Datum: wrist axis (y) crossing the forearm axis (z, toward the tool).
- Job: carries a robot's wrist and houses its motor, valves and cables.
- Rear: 74 mm ring seated at z −141; six M4 on a 33 mm circle; two 4 mm pins at radius 16.5, 120° apart; 17 mm cable tube in the centre. The elbow ends at z −144.
- Wrist: 62 mm wide, sweeping a 55 mm radius.
- Wrist reducer: 48 mm pilot, 64 mm flange at y −41, six M3 on 57 mm.
- Hollow axle opposite: 32 mm pilot, 48 mm flange at y +40, four M3 on 41 mm.
- Motor: 38 mm square, centred at z −90, on a plate at y −41.
- Valve plate: 66 × 42 mm, on the −x side at z −104.
- Side covers seat at y ±44.
- Peaks: 44 N m about z, 28 N m about y. Payload 40 N, 108 mm beyond the wrist axis.
- Hosed down; 300 a year.

Drives, valves and cables need a hollow link with access from both sides. I make it an open frame with a fork, sand cast in A356: a pattern and one core suit 300 a year, where a die would not pay.

The rims and the skin round the fork are 5 mm thick as cast. The fork gap is 66 mm at its middle and widens with 1.2° of draft, leaving the wrist 2 mm a side. Each prong is 11 mm deep, enough to seat the reducer on one side and the axle on the other.

The rear wall is 5 mm. Its six M4 screws, at 3.7 kN each, hold 6 × 3.7 × 0.15 × 16.5 = 55 N m by friction, against 44. They go in through a 42 mm opening in the crotch, which passes their heads, 40 mm over all. A recess round that opening takes a cover. The 5 mm skin alone would leave only 2.5 mm under it, and 0.9 mm at its two ends toward the prongs, where the fork's corners curve up: a small shift of the core would open the casting to the hose. So the inside has a round pad, 66 mm across and reaching to z −68; that leaves 3.5 mm under and beside the recess, and 3 mm to the motor. On the −y side the pad widens and runs into the wall that carries the motor's plate: a 2 mm fin of sand between them would break off the core.

All seats, pilots and threads are milled after casting. Cover screws have 10 mm bosses for M3.

The part in build123d (millimetres):

```python
"""Forearm."""

import math
from collections import namedtuple
from functools import cache
from build123d import *

FOREARM = 265
DRAFT = 1.2  # degrees, on cast walls
LEAN = math.tan(math.radians(DRAFT))
STOCK = 1.5  # on cast faces that are machined
WALL = 5
FORK_GAP = 2  # between a link and the cast face of the fork that it swings in
DOWEL_FIT = 0.02
LEAD_IN, REAM_ROOM = 0.4, 0.55  # a lead-in chamfer; what a pilot hole is deeper than its reamer goes
PITCH = {2: 0.4, 2.5: 0.45, 3: 0.5, 4: 0.7, 5: 0.8, 6: 1, 8: 1.25, 10: 1.5}
CLEAR = {2: 2.4, 2.5: 2.9, 3: 3.4, 4: 4.5, 5: 5.5, 6: 6.6, 8: 9, 10: 11}
DRILL_POINT = math.tan(math.radians(20))  # of a 140 degree drill, a millimetre of radius
X, Y, Z = Vector(1, 0, 0), Vector(0, 1, 0), Vector(0, 0, 1)


def polar(r, degrees, centre=(0, 0)):
    return centre[0] + r * math.cos(math.radians(degrees)), centre[1] + r * math.sin(math.radians(degrees))


def at(x, y, z, way=Z, x_dir=None):
    """A place whose z points along way."""
    return Location(Plane((x, y, z), x_dir=x_dir or (Y if abs(way.X) else X), z_dir=way))


def down(place, depth):
    return place * Pos(0, 0, -depth)


def turned_over(place):
    return place * Rot(180, 0, 0)


def spots(place, points):
    return [place * Pos(x, y) for x, y in points]


def circle_of(pcd, count, phase=0):
    return [polar(pcd / 2, phase + 360 * k / count) for k in range(count)]


def grid(x, y, centre=(0, 0)):
    return [(centre[0] + a * x, centre[1] + b * y) for a, b in ((1, 1), (-1, 1), (-1, -1), (1, -1))]


def flipped(points):
    """The same points, seen from a face that is turned over."""
    return [(x, -y) for x, y in points]


def on_side(y, points):
    """Places (X, Z) on a side face of a link, looking outward."""
    return [at(x, y, z, Y if y > 0 else -Y) for x, z in points]


def wrap(circles, grow=0.0):
    """The outline that a belt takes round circles (x, y, r), counter-clockwise; a negative r is hollow."""
    circles = [(x, y, r + grow) for x, y, r in circles]
    pairs = list(zip(circles, circles[1:] + circles[:1]))
    ways = [math.degrees(math.atan2(b[1] - a[1], b[0] - a[0]) - math.acos((a[2] - b[2]) / math.dist(a[:2], b[:2]))) for a, b in pairs]
    edges = []
    for k, (a, b) in enumerate(pairs):
        sweep = (ways[k] - ways[k - 1]) % 360 - 360 * (a[2] < 0)
        edges.append(Edge.make_three_point_arc(*(polar(a[2], ways[k - 1] + sweep * f, a) for f in (0, 0.5, 1))))
        edges.append(Edge.make_line(polar(a[2], ways[k], a), polar(b[2], ways[k], b)))
    return Wire(edges)


def corners(points):
    """The circles that round a polygon's corners (x, y, r)."""
    circles = []
    for k, (x, y, r) in enumerate(points):
        here = Vector(x, y)
        a, b = ((Vector(*points[i % len(points)][:2]) - here).normalized() for i in (k - 1, k + 1))
        centre = here + (a + b).normalized() * r / math.sin(math.radians(a.get_angle(b)) / 2)
        circles.append((centre.X, centre.Y, math.copysign(r, b.cross(a).Z)))
    return circles


def panel(x0, x1, y0, y1, r):
    return [(x1 - r, y1 - r, r), (x0 + r, y1 - r, r), (x0 + r, y0 + r, r), (x1 - r, y0 + r, r)]


def block(x0, x1, y0, y1, z0, z1):
    return Solid.make_box(x1 - x0, y1 - y0, z1 - z0, Plane((x0, y0, z0)))


def rod(d, z0, z1, centre=(0, 0)):
    return Solid.make_cylinder(d / 2, z1 - z0, Plane((*centre, z0)))


def across(d, y0, y1, centre=(0, 0)):
    """A round boss along Y at (X, Z)."""
    return Solid.make_cylinder(d / 2, abs(y1 - y0), Plane((centre[0], min(y0, y1), centre[1]), z_dir=Y))


def prism(circles, z0, z1, grow=0.0):
    return Solid.extrude(Plane.XY.offset(z0) * Face(wrap(circles, grow)), Z * (z1 - z0))


def slab(circles, y0, y1, grow=0.0):
    """A side outline (X, Z) drawn out along Y."""
    return Solid.extrude(Plane.XZ.offset(-y0) * Face(wrap(circles, grow)), Y * (y1 - y0))


def spun(points):
    """A half section (r, z) turned about Z."""
    return Solid.revolve(Face(Wire.make_polygon([(r, 0, z) for r, z in points])), 360, Axis.Z)


Fork = namedtuple("Fork", "half top radius floor")


def fork_gap(fork, grow=0.0):
    """The room between two prongs, with draft; floor lists (X, Z) over the crotch."""
    wires = []
    for x, z in fork.floor:
        y, r = fork.half + abs(x) * LEAN + grow, fork.radius + grow
        wires.append(Plane.YZ.offset(x) * wrap(corners([(y, z - grow, r), (y, fork.top, 1), (-y, fork.top, 1), (-y, z - grow, r)])))
    return Solid.make_loft(wires, ruled=True)


Cut = namedtuple("Cut", "name kind places d depth thread lead cored outline island", defaults=(0, 0, 0, 0, 0, None, None))


def tapped(name, places, m, engaged):
    thread = engaged + 1.6 * PITCH[m]
    return Cut(name, "tap", places, m, thread + 1.6 * PITCH[m], thread)


def drilled(name, places, d, depth, kind="drill"):
    """kind: drill, ream, or sink for a flat bottom."""
    return Cut(name, kind, places, d, depth)


def bored(name, place, d, depth, cored=0):
    """A milled round recess; cored is the hole that is there before."""
    return Cut(name, "round", [place], d, depth, cored=cored)


def seat(name, place, d, depth, cored=0, lead=LEAD_IN):
    """An H7 bore with a lead-in."""
    return Cut(name, "seat", [place], d, depth, lead=lead, cored=cored)


def pocket(name, place, outline, depth, island=None):
    return Cut(name, "pocket", [place], depth=depth, outline=outline, island=island)


def dowelled(name, places, d, depth, grips=False):
    return drilled(name, places, d + (-DOWEL_FIT if grips else DOWEL_FIT), depth, "ream")


def zero_marks(*places):
    """Drilled dots that face each other across a joint's gap at its zero."""
    return [drilled("zero marks", list(places), 2, 0.5)]


def cutter(cut):
    r, h = cut.d / 2, cut.depth
    if cut.kind == "pocket":
        room = prism(cut.outline, -h, 0)
        return room - prism(cut.island, -h, 0) if cut.island else room
    if cut.kind == "groove":
        return spun([(cut.cored / 2, 0), (r, 0), (r, -h), (cut.cored / 2, -h)])
    if cut.kind == "tap":
        core = r - PITCH[cut.d] / 2
        return spun([(0, 0), (r, 0), (r, -cut.thread), (core, -cut.thread), (core, -h), (0, -h - core * DRILL_POINT)])
    if cut.kind == "ream":
        return spun([(0, 0), (r, 0), (r, -h), (r - 0.1, -h), (r - 0.1, -h - REAM_ROOM), (0, -h - REAM_ROOM - (r - 0.1) * DRILL_POINT)])
    mouth = [(r + cut.lead, 0), (r, -cut.lead)] if cut.lead else [(r, 0)]
    return spun([(0, 0), *mouth, (r, -h), (0, -h - r * DRILL_POINT * (cut.kind == "drill"))])


def machine(cuts):
    """Takes a list of features out of the part that is being built."""
    for cut in cuts:
        with Locations(*cut.places):
            add(cutter(cut), mode=Mode.SUBTRACT, clean=False)


Reducer = namedtuple("Reducer", "size ratio nose nose_l flange flange_t rear rear_l pcd count m out proud out_pcd out_count out_m shaft hollow shaft_l grams lid", defaults=[1.5])
REDUCER = dict(
    J1=Reducer(32, 50, 102, 33, 124, 10, 100, 10, 114, 12, 5, 82, 2.5, 48, 8, 6, 36, 28, 12.5, 3300, 10),
    J2=Reducer(25, 100, 84, 24.5, 107, 8, 0, 0, 96, 8, 6, 62, 2.5, 48, 8, 6, 12, 0, 0, 1400),
    J3=Reducer(20, 80, 66, 23, 84, 6, 50, 4, 76, 8, 4, 46, 2.5, 32, 8, 5, 14, 0, 13, 850),
    J4=Reducer(17, 50, 62, 24, 79, 8, 62, 4, 71, 6, 4, 44, 2.5, 33, 6, 4, 25, 19, 14.5, 800),
    J5=Reducer(14, 80, 48, 15.5, 64, 3.5, 0, 0, 57, 6, 3, 32, 1.5, 23, 8, 3, 8, 0, 10.2, 300),
    J6=Reducer(14, 30, 44, 16, 56, 5, 0, 0, 50, 6, 2.5, 34, 6, 24, 6, 3, 11, 0, 0, 210))
R1, R2, R3, R4, R5, R6 = REDUCER.values()
RING_PHASE = dict(J1=0, J2=22.5, J3=22.5, J4=30, J5=20, J6=0)  # J5's belt runs between its screws' heads
OUTPUT_DOWEL = dict(J1=(6, 16, 8), J2=(6, 14, 8), J3=(4, 10, 5.5), J4=(4, 12, 5), J5=(3, 6, 3.5), J6=(3, 8, 4))  # diameter, length, depth of the output's holes
DOWELS_IN_LINK = ("J1", "J3", "J4", "J5")  # these units have a lid where an anvil would stand: their dowels are pressed into the link, and slide in the output
TUBE = dict(J1=(25, 1.5, 78, 8), J4=(17, 0.8, 66, 7), J6=(7, 0.6, 82, 5))  # cable guide tubes: outside, wall, length, how far they stand out of the output
Servo = namedtuple("Servo", "watts frame flange_t stator_l brake_l encoder_l encoder_d pilot pcd count m shaft shaft_l grams")
SERVO = dict(
    J1=Servo(550, 90, 8, 52, 28, 18, 54, 80, 100, 4, 6, 14, 22, 2600),
    J3=Servo(200, 60, 6, 52, 32, 20, 50, 50, 70, 4, 4, 14, 22, 1300),
    J4=Servo(100, 38, 5, 52, 26, 18, 36, 30, 45, 4, 3, 8, 18, 650),
    J5=Servo(50, 38, 5, 36, 24, 16, 36, 30, 45, 4, 3, 8, 18, 480))
SEAL = {"J1": (R1.flange, 136, 6), "J2 drive": (75, 110, 6), "J2 axle": (75, 85, 4), "J3 drive": (R3.nose, 78, 5), "J3 axle": (48, 58, 4),
        "J4": (74, 84, 5), "J5 drive": (R5.nose, 56, 3.5), "J5 axle": (32, 37, 2.5), "J6": (R6.out, R6.nose, 4),
        "J2 rotor": (15, 21, 3), "J6 rotor": (12, 18, 3), "J6 inner": (10, 16, 3)}  # shaft, seat, width; moulded to order
Stage = namedtuple("Stage", "driver driven belt width start plate_t")
STAGE = dict(J1=Stage(42, 56, 113, 9, 10.5, 8), J3=Stage(42, 42, 131, 9, 11.5, 4), J4=Stage(32, 40, 61, 6, 10.5, 3), J5=Stage(32, 32, 92, 6, 5.2, 3))
BELT_PITCH = 3
Post = namedtuple("Post", "m key length stud spacing")
POST = dict(J1=Post(6, 13, 15, 8, (15, 38)), J4=Post(3, 5.5, 22, 6, (12, 24)))


def centres(joint):
    """Centre distance of a belt stage, from its belt's length."""
    s = STAGE[joint]
    free, step = BELT_PITCH * (s.belt - (s.driver + s.driven) / 2), BELT_PITCH * (s.driven - s.driver) / math.pi
    return (free + math.sqrt(free ** 2 - 2 * step ** 2)) / 4


def ring_spots(joint):
    """J1 has no screw in its first place."""
    return circle_of(REDUCER[joint].pcd, REDUCER[joint].count, RING_PHASE[joint])[joint == "J1":]


def output_spots(joint):
    return circle_of(REDUCER[joint].out_pcd, REDUCER[joint].out_count, 180 / REDUCER[joint].out_count)


def dowel_spots(joint):
    """A diamond pin and a round dowel, unevenly spaced, clock each link on its output and carry the peak torque with the screws."""
    r = REDUCER[joint]
    return [polar(r.out_pcd / 2, angle) for angle in (0, 180 - 360 / r.out_count)]


def dowel_holes(joint, face, depth):
    """Reamed into the face that lies toward the output; face has the output's own directions."""
    return dowelled(f"{joint} output dowels", [turned_over(p) for p in spots(face, dowel_spots(joint))], OUTPUT_DOWEL[joint][0], depth, joint in DOWELS_IN_LINK)


Axle = namedtuple("Axle", "seat_y link_y bearing bore flange flange_t pcd count phase m screw_l")
BARREL_Y, EAR_Y, WRIST_Y = 63, 49, 31  # half widths of the upper arm's barrel, the elbow and the wrist
AXLE = dict(J2=Axle(75, BARREL_Y, "6714", 63, 97, 4, 87, 6, 0, 4, 10), J3=Axle(61, EAR_Y, "6809", 38, 68, 4, 59, 4, 45, 4, 10), J5=Axle(40, WRIST_Y, "6706", 25, 48, 2, 41, 4, 45, 3, 6))
A2, A3, A5 = AXLE.values()
RING_WEB = 3


def axle_spots(joint):
    return circle_of(AXLE[joint].pcd, AXLE[joint].count, AXLE[joint].phase)


PLATE_SCREWS = dict(J1=grid(*POST["J1"].spacing, (centres("J1"), 0)), J3=[(-41, 24), (-41, -24), (6, -39)], J4=grid(*POST["J4"].spacing, (centres("J4"), 0)), J5=grid(12, 29))
EL_FRONT = 121
J4_MARK_Y = 26  # beside the forearm's outlet plate
FA_REAR, FA_SEAT, FA_HALF, NOSE_R, J5_SEAT, CROTCH = EL_FRONT + 1 - FOREARM, 44, 45.5, 43, 41, -62
FA_SIDE = [(0, 0, NOSE_R), (8 - FA_HALF, FA_REAR + 8, 8), (FA_HALF - 8, FA_REAR + 8, 8)]
FA_FORK = Fork(WRIST_Y + FORK_GAP, 60, 10, [(-52, CROTCH - 12), (-41, CROTCH - 3.5), (-32, CROTCH - 0.8), (0, CROTCH), (32, CROTCH - 0.8), (41, CROTCH - 3.5), (52, CROTCH - 12)])
FA_SCREWS = [(0, NOSE_R - 6.5)] + [(s * (x - 6.5), z) for x, z in ((NOSE_R + 0.4, -23), (FA_HALF, FA_REAR + 8)) for s in (1, -1)]
J4_OUT, FA_REAR_WALL = at(0, 0, FA_REAR - 1), 5
J5_MOTOR = at(0, -J5_SEAT, -centres("J5"), -Y, -Z)
CROTCH_AT, CROTCH_D, CROTCH_WAY, CROTCH_SCREWS = at(0, 0, CROTCH - 2.5), 58, 42, grid(21, 14)
CROTCH_PAD = [(0, 0, CROTCH_D / 2 + 4), (-40, -36, 2), (40, -36, 2)]  # backs the skin under the cover's recess, and runs into the motor plate's wall
OUTLET_AT, OUTLET, OUTLET_WAY, OUTLET_SCREWS = at(-FA_HALF - 1, 0, -104, -X, Z), panel(-33, 33, -21, 21, 7), panel(-25, 25, -13, 13, 4), grid(28, 16.5)
FA_CLIP = at(-10.5, 39.8, -50, Y)
FA_CUTS = [
    seat("J4 running ring pilot", at(0, 0, FA_REAR, -Z), SEAL["J4"][0], RING_WEB - 1),
    drilled("J4 cable way", [at(0, 0, FA_REAR + RING_WEB - 1, -Z)], TUBE["J4"][0] + 1, FA_REAR_WALL + 3),
    dowel_holes("J4", down(J4_OUT, -RING_WEB), FA_REAR_WALL + 2),
    drilled("J4 output screws", spots(turned_over(down(J4_OUT, -RING_WEB)), output_spots("J4")), CLEAR[R4.out_m], FA_REAR_WALL + 2),
    bored("crotch cover recess", down(CROTCH_AT, -12), CROTCH_D + 1, 12),
    bored("crotch opening", CROTCH_AT, CROTCH_WAY, 9),
    drilled("J4 screw seats", [down(J4_OUT, -RING_WEB - FA_REAR_WALL - 3)], CROTCH_WAY - 1, 3, "sink"),
    tapped("crotch cover screws", spots(CROTCH_AT, CROTCH_SCREWS), 3, 3.5),
    bored("J5 reducer seat", at(0, -FA_SEAT, 0, -Y), R5.flange + 1, FA_SEAT - J5_SEAT, R5.nose - 4),
    seat("J5 reducer pilot", at(0, -J5_SEAT, 0, -Y), R5.nose, J5_SEAT - WRIST_Y, R5.nose - 4),
    tapped("J5 reducer screws", spots(at(0, -J5_SEAT, 0, -Y), flipped(ring_spots("J5"))), R5.m, 4.5),
    pocket("J5 motor plate seat", down(J5_MOTOR, -3), panel(-26, 26, -37, 37, 6), 3),
    tapped("J5 motor plate screws", spots(J5_MOTOR, PLATE_SCREWS["J5"]), 3, 6.5),
    bored("J5 axle seat", at(0, FA_SEAT, 0, Y), A5.flange + 1, FA_SEAT - A5.seat_y, SEAL["J5 axle"][0] - 4),
    seat("J5 axle pilot", at(0, A5.seat_y, 0, Y), SEAL["J5 axle"][0], A5.seat_y - WRIST_Y, SEAL["J5 axle"][0] - 4),
    tapped("J5 axle screws", spots(at(0, A5.seat_y, 0, Y), axle_spots("J5")), A5.m, A5.screw_l - A5.flange_t),
    *[tapped("cover screws", on_side(y, FA_SCREWS), 3, 6) for y in (FA_SEAT, -FA_SEAT)],
    tapped("harness clip", [FA_CLIP], 3, 3.5),
    pocket("outlet plate seat", down(OUTLET_AT, -2), panel(-37, 37, -25, 25, 10), 2),
    pocket("valve opening", OUTLET_AT, OUTLET_WAY, WALL + 4),
    tapped("outlet plate screws", spots(OUTLET_AT, OUTLET_SCREWS), 3, 5.5)]
FA_MARKS = zero_marks(at(-FA_HALF, J4_MARK_Y, FA_REAR + 9, -X), at(0, WRIST_Y + 6, NOSE_R))


@cache
def forearm_skin():
    with BuildPart() as skin:
        add(slab(FA_SIDE, -FA_SEAT, FA_SEAT))
        add(fork_gap(FA_FORK), mode=Mode.SUBTRACT)
        add(Solid.make_loft([down(OUTLET_AT, 3) * wrap(OUTLET, 2.5), OUTLET_AT * wrap(OUTLET)]))
    return skin.part


@cache
def forearm_room():
    frame = SERVO["J5"].frame / 2 + 1.5
    with BuildPart() as room:
        add(slab(FA_SIDE, -FA_SEAT - 4, FA_SEAT + 4, -WALL))
        add(fork_gap(FA_FORK, WALL), mode=Mode.SUBTRACT)
        add([across(R5.flange + 4, -WRIST_Y, -J5_SEAT - STOCK), across(A5.flange + 4, WRIST_Y, A5.seat_y + STOCK)], mode=Mode.SUBTRACT)
        add([block(-FA_HALF, FA_HALF, -J5_SEAT - STOCK, 6 - J5_SEAT, FA_REAR + 26, CROTCH - 1), rod(SEAL["J4"][0] + 2, FA_REAR, FA_REAR + RING_WEB - 1 + FA_REAR_WALL + STOCK)], mode=Mode.SUBTRACT)
        add([across(10, s * (FA_SEAT - 12), s * (FA_SEAT + 6), p) for p in FA_SCREWS for s in (1, -1)] + [rod(10, -6, 0).moved(FA_CLIP)], mode=Mode.SUBTRACT)
        add(prism(CROTCH_PAD, CROTCH - 6, CROTCH - 1), mode=Mode.SUBTRACT)
        add([rod(9, -8, -1, p).moved(CROTCH_AT) for p in CROTCH_SCREWS] + [rod(8, -10, -3, p).moved(OUTLET_AT) for p in OUTLET_SCREWS], mode=Mode.SUBTRACT)
        add(prism(panel(-frame - 1, frame, -frame, frame, 3), -10, 4).moved(J5_MOTOR))
        add([across(R5.nose - 4, 2 - WRIST_Y, -FA_SEAT), across(SEAL["J5 axle"][0] - 4, WRIST_Y - 2, FA_SEAT)])
    return room.part


with BuildPart() as forearm:
    add(forearm_skin())
    add(forearm_room(), mode=Mode.SUBTRACT)
    machine(FA_CUTS + FA_MARKS)

result = forearm.part
```
